We need the arm that carries one rotor of a folding drone. Datum is the hinge axis and the arm's top face; x runs to the motor, millimetres throughout.

The hull gives a 5.4 upright post, 7.2 of height at the root, and stops that touch straight flanks 5 either side of the centreline, out to x 11. The motor axis is at x 85. Its base is 16.8 across and 2 thick, held from below by three M1.6 screws on a 9 circle; the shaft ends 0.45 under it. Five wires, up to 0.8 thick, run from the motor and a lamp and leave at the root on the +y side.

A plunger 3 square, with a nose 2.2 wide, and a 3 mm spring lie on the centreline, 3.2 below the top, out to x 21.5. They press on the post with 12 N. A 1 mm cover closes the underside, 6 below the top at the root and 9 beyond, with screws at x 28 and 68.

Lift is 1.2 N, motor reaction 11 mN·m. Yearly need: 100,000.

Wires, plunger and spring all go in before the cover, so the arm is a channel open at the bottom. Moulded in ABS, it then forms in one straight pull, with the bore along that pull.

The top and sides are 1.2 mm thick. At the neck, lift bends it by 1.2 N x 78 mm = 94 N·mm. On about 19 mm³ that is 5 MPa, which is low for ABS.

Round the post stands a ring with a 5.6 mm bore, 1.4 mm thick on the wires' side. The plunger's trough is 3.2 mm wide and narrows to a 2.4 mm window in that ring: the nose passes, but the shoulders cannot, so the plunger stays in a loose arm. A separate way leads the wires round the ring.

The motor sits in a recess 17 mm across and 2.8 mm deep, over a 1.2 mm floor with holes for screws, shaft end and wires. The flanks stay straight to x 11 for the stops; beyond, the beam widens to 12 mm.

The part in build123d (millimetres):

```python
"""Rear right arm."""

import math
from collections import defaultdict, namedtuple
from functools import cache
from build123d import *

WALL = 1.2
THIN = 1.0
DRAFT = 1.0
PIN_DRAFT = 0.6
SHUT_OFF = 3
WALL_R = 0.6
RIB_R = 0.3
SHARP = 50
PILOT_D = 1.35
PILOT_L = 4.6
BOSS_D = 3.6
Arm = namedtuple("Arm", "pivot top length angle fold width side leg")
REAR = Arm(pivot=(25, 35), top=27.2, length=85, angle=32, fold=-117, width=12, side=-1, leg=False)
ARM_H, ROOT_H, ROOT_R, NECK_HALF, NECK_L = 10, 7, 5.1, 5, 11
ARM_RAMP, ARM_BEVEL, ARM_STEP, ARM_STEP_AT = 6.3, 1.0, 0.6, 15
POD_D, SEAT_D, SEAT_H = 19.5, 17, 2.8
POST_D = 5.4
POST_PLAY = 0.2
RING_R = 4.2
DETENT_Z = -3.2
PLUNGER_END = 12
NOSE_W = 2.2
PLUNGER_PLAY = 0.2
SPRING_L = 9.5
TROUGH_HALF = 1.6
COVER_SCREWS = (28, -17)
LEG_TOP, LEG_TIP = (2, -7.3, 10, 5.8), (3.8, -6.6, 5, 3)  # centre from the motor, length, width
LEG_COLLAR_H = 3.5
LEG_CORE_H, LEG_PEG_H, LEG_PEG_PLAY = 20, 5.5, 0.1
MOTOR_PCD = 9
MOTOR_SCREW_D = 1.6
MOTOR_WASHER = (4.5, 0.4)


def tan(angle):
    return math.tan(math.radians(angle))


def polar(radius, angle, centre=(0, 0)):
    return centre[0] + radius * math.cos(math.radians(angle)), centre[1] + radius * math.sin(math.radians(angle))


def both(half):
    """A whole outline from its +x half."""
    return [*half, *((-x, y) for x, y in reversed(half))]


def rect(x, y, length, width, corner=0):
    """Corners of a rectangle about (x, y), cut off at 45 degrees if corner is given."""
    a, b = length / 2, width / 2
    half = [(a - corner, -b), (a, corner - b), (a, b - corner), (a - corner, b)] if corner else [(a, -b), (a, b)]
    return [(x + u, y + v) for u, v in both(half)]


def inset(points, by):
    """The outline with every edge moved inward."""
    edges = list(zip(points, [*points[1:], points[0]]))
    way = math.copysign(1, sum(a[0] * b[1] - b[0] * a[1] for a, b in edges))
    normals = [(way * (a[1] - b[1]) / math.dist(a, b), way * (b[0] - a[0]) / math.dist(a, b)) for a, b in edges]
    reach = [by / (1 + m[0] * n[0] + m[1] * n[1]) for m, n in zip([normals[-1], *normals], normals)]
    return [(x + k * (m[0] + n[0]), y + k * (m[1] + n[1])) for (x, y), m, n, k in zip(points, [normals[-1], *normals], normals, reach)]


def stack(*levels):
    """A flat-faced solid through outlines, each given as (points, z)."""
    rings = [[(x, y, z) for x, y in points] for points, z in levels]
    sides = [[a[k - 1], a[k], b[k], b[k - 1]] for a, b in zip(rings, rings[1:]) for k in range(len(a))]
    return Solid(Shell([Face(Wire.make_polygon(corners)) for corners in (rings[0], rings[-1], *sides)])).fix()


def block(points, z0, z1, draft=DRAFT, wall=0, level=None):
    """The outline (true at z0, or at level) drawn from z0 to z1, narrowing by the draft; wall insets it."""
    level, lean = z0 if level is None else level, math.copysign(1, z1 - z0) * tan(draft)
    return stack(*((inset(points, wall + (z - level) * lean), z) for z in (z0, z1)))


def along_y(points, reach=100):
    """An (x, z) outline drawn right through."""
    return Plane.XZ * block(points, -reach, reach, 0)


def pin(at, z0, z1, d, draft=PIN_DRAFT):
    """A boss or a core pin of diameter d at z0, narrowing toward z1."""
    plane, high = Plane((*at, z0), z_dir=(0, 0, z1 - z0)), abs(z1 - z0)
    return Solid.make_cone(d / 2, d / 2 - high * tan(draft), high, plane) if draft else Solid.make_cylinder(d / 2, high, plane)


def pilot(at, mouth, floor):
    """The hole that a screw forms its thread in, tapering beyond the thread to core the boss out."""
    end = mouth + PILOT_L
    return pin(at, mouth, end, PILOT_D, 0) + pin(at, end, floor, PILOT_D, 2)


def anywhere(at):
    return True


def sharp_edges(shape, inside, where, turn=SHARP):
    """The shape's inside corners, or else its outside ones, whose middles lie where asked."""
    sides, found = defaultdict(list), []
    for face in shape.faces():
        for edge in face.edges():
            sides[edge].append(face)
    for edge, faces in sides.items():
        if where(at := edge @ 0.5):
            first, second = faces[0].normal_at(at), faces[-1].normal_at(at)
            if first.get_angle(second) > turn and shape.is_inside(at + (first - second) * 0.01) == inside:
                found.append(edge)
    return found


def eased(hollow, radius, where, turn=SHARP):
    """A hollow with its sharp edges rounded, which gives the moulding its inside radii."""
    return hollow.fillet(radius, sharp_edges(hollow, False, where, turn))


def add_rooted(part, solids, radius=RIB_R, where=anywhere):
    """Adds ribs or bosses, with a radius at their roots."""
    add(solids)
    boxes = [solid.bounding_box() for solid in solids]
    on_them = lambda at: any((at - box.center()).length < box.diagonal / 2 and solid.is_inside(at, 0.001) for solid, box in zip(solids, boxes))
    fillet(sharp_edges(part.part, True, lambda at: where(at) and on_them(at)), radius)


def cut(solids):
    add(solids, mode=Mode.SUBTRACT)


def arm_underside(rise, far):
    """All that lies under the arm's stepped underside, lifted by rise; or over it if far is positive."""
    knee = ARM_RAMP + 0.45 * rise
    line = [(-40, rise - ROOT_H), (knee, rise - ROOT_H), (knee + ARM_H - ROOT_H, rise - ARM_H), (140, rise - ARM_H)]
    return along_y([*line, (140, far), (-40, far)])


def beam_plan(arm):
    """The rear arm's beam widens behind its neck, on the side away from the wires."""
    swell = [(NECK_L, -NECK_HALF), (NECK_L + 3, NECK_HALF - arm.width)] * (arm.width > 2 * NECK_HALF)
    return [(0, -NECK_HALF), *swell, (arm.length, NECK_HALF - arm.width), (arm.length, NECK_HALF), (0, NECK_HALF)]


def leg_plan(arm, size):
    return rect(arm.length + size[0], size[1], size[2], size[3], size[3] / 5)


def leg_hollow(arm, size, play):
    return inset(rect(arm.length + size[0], *size[1:]), WALL + play)


def leg_core(arm, play=0):
    share = LEG_CORE_H / (arm.top - ARM_H - LEG_COLLAR_H)
    tip = [a + (b - a) * share for a, b in zip(LEG_TOP, LEG_TIP)]
    core = stack((leg_hollow(arm, tip, play), -ARM_H - LEG_COLLAR_H - LEG_CORE_H), (leg_hollow(arm, LEG_TOP, play), THIN - ARM_H + 0.5))
    return eased(core, WALL_R - play, lambda at: at.Z < -ARM_H)


def cover_screws(arm):
    return [(x % arm.length, 0) for x in COVER_SCREWS]


def motor_screws():
    return [polar(MOTOR_PCD / 2, angle) for angle in (0, 120, 240)]


def arm_hollows(arm):
    """The channel, the room under the motor, the wire way round the root and the bore."""
    low, roof, end = -ARM_H - 1, -WALL, arm.length - ARM_STEP_AT - THIN
    channel = block(beam_plan(arm), low, roof, wall=WALL, level=THIN - ARM_H) & along_y(
        [(ROOT_R, low), (ROOT_R, roof), (end, roof), (end + ARM_STEP, roof - ARM_STEP), (arm.length - POD_D / 2, roof - ARM_STEP), (arm.length - POD_D / 2 + 0.2, -SEAT_H - WALL), (arm.length - 2, -SEAT_H - WALL), (arm.length - 2, low)])
    channel = eased(channel, WALL_R, lambda at: at.Z > roof - ARM_STEP - 0.1 and abs(at.Y) > 2)
    pod = eased(pin((arm.length, 0), low, -SEAT_H - WALL, POD_D - 2 * THIN, DRAFT), THIN / 2, lambda at: at.Z > low)
    way = block([(ROOT_R + 1, 2.55), (ROOT_R + 1, 3.72), (0, 3.72), (0, 2.55)], low, roof, PIN_DRAFT, level=-ROOT_H)
    way += block([(5, 3.2), (5, 8), (-8, 8), (-8, 1.2), (0, 0.5), (0.5, 3.2)], low, roof, SHUT_OFF, level=roof)
    way -= pin((0, 0), low - 1, 0, 2 * RING_R - 0.15, -PIN_DRAFT)
    return [channel, pod, way, pin((0, 0), low, 0, POST_D + POST_PLAY + 2 * (-ROOT_H - low) * tan(PIN_DRAFT))]


def trough():
    """It narrows to a window in the hinge ring, which passes the plunger's nose and stops its shoulders."""
    end, window = PLUNGER_END + SPRING_L, (NOSE_W + PLUNGER_PLAY) / 2
    half = [(0, window), (RING_R, window), (RING_R, TROUGH_HALF), (end, TROUGH_HALF)]
    return block([*half, *((x, -y) for x, y in reversed(half))], -ROOT_H, DETENT_Z + TROUGH_HALF, PIN_DRAFT, level=DETENT_Z + TROUGH_HALF)


def washer_rooms(arm):
    return [pin((arm.length + x, y), -SEAT_H - WALL, -ARM_H - LEG_PEG_H, MOTOR_WASHER[0] + 0.3, -PIN_DRAFT) for x, y in motor_screws()]


@cache
def arm_body(arm):
    rim, motor, end = THIN - ARM_H, (arm.length, 0), PLUNGER_END + SPRING_L
    plan = beam_plan(arm)
    step = arm.length - ARM_STEP_AT
    with BuildPart() as body:
        add(stack((plan, rim), (inset(plan, (-rim - ARM_BEVEL) * tan(DRAFT)), -ARM_BEVEL), (inset(plan, ARM_BEVEL), 0)))
        cut(along_y([(step, 0.1), (step + 0.7, -ARM_STEP), (arm.length + 1, -ARM_STEP), (arm.length + 1, 0.1)]))
        add([pin((0, 0), rim, 0, 2 * ROOT_R + 0.1, DRAFT), pin(motor, rim, 0, POD_D, DRAFT)])
        if arm.leg:
            add(block(leg_plan(arm, LEG_TOP), rim, rim + 2.5, 3, -0.5))
        cut(arm_underside(THIN, -60))
        cut(arm_hollows(arm))
        # The detent's trough
        side, wall = TROUGH_HALF + 0.95, WALL / 2 - NECK_HALF
        housing = block([(ROOT_R - 1, side), (ROOT_R - 1, wall), (NECK_L, wall), (NECK_L + 2, -side), (end + 1.8, -side), (end + 1.8, side)], -THIN, DETENT_Z - 2, PIN_DRAFT)
        add_rooted(body, [housing], where=lambda at: at.X > NECK_L + 2)
        cut(trough())
        if arm.leg:  # a peg in the hollow of the leg
            add(leg_core(arm, LEG_PEG_PLAY) & block(leg_plan(arm, LEG_TOP), rim + 1, rim - LEG_PEG_H, 0))
            add(block(leg_hollow(arm, LEG_TOP, LEG_PEG_PLAY), rim + 0.5, -SEAT_H - THIN, -PIN_DRAFT) & pin(motor, rim, 0, POD_D - THIN, DRAFT))
        # The motor's seat, with holes for its screws, its clip and its wires
        cut([eased(pin(motor, -SEAT_H, 1, SEAT_D, -DRAFT), RIB_R, lambda at: at.Z < 0), *washer_rooms(arm)])
        with BuildSketch(Plane(origin=(*motor, -SEAT_H))):
            with Locations(motor_screws()):
                Circle(MOTOR_SCREW_D / 2 + 0.1)
            Circle(1.8)
            with Locations((-6.2, 0)):
                RectangleRounded(2.8, 4, 0.8)
        extrude(amount=-WALL, mode=Mode.SUBTRACT)
        # Bosses for the cover's screws
        add_rooted(body, [pin(at, rim + 1.5, -THIN, BOSS_D, -PIN_DRAFT) for at in cover_screws(arm)])
        cut([pilot(at, rim + 1.5, -WALL) for at in cover_screws(arm)])
    return body.part


result = arm_body(REAR)
```
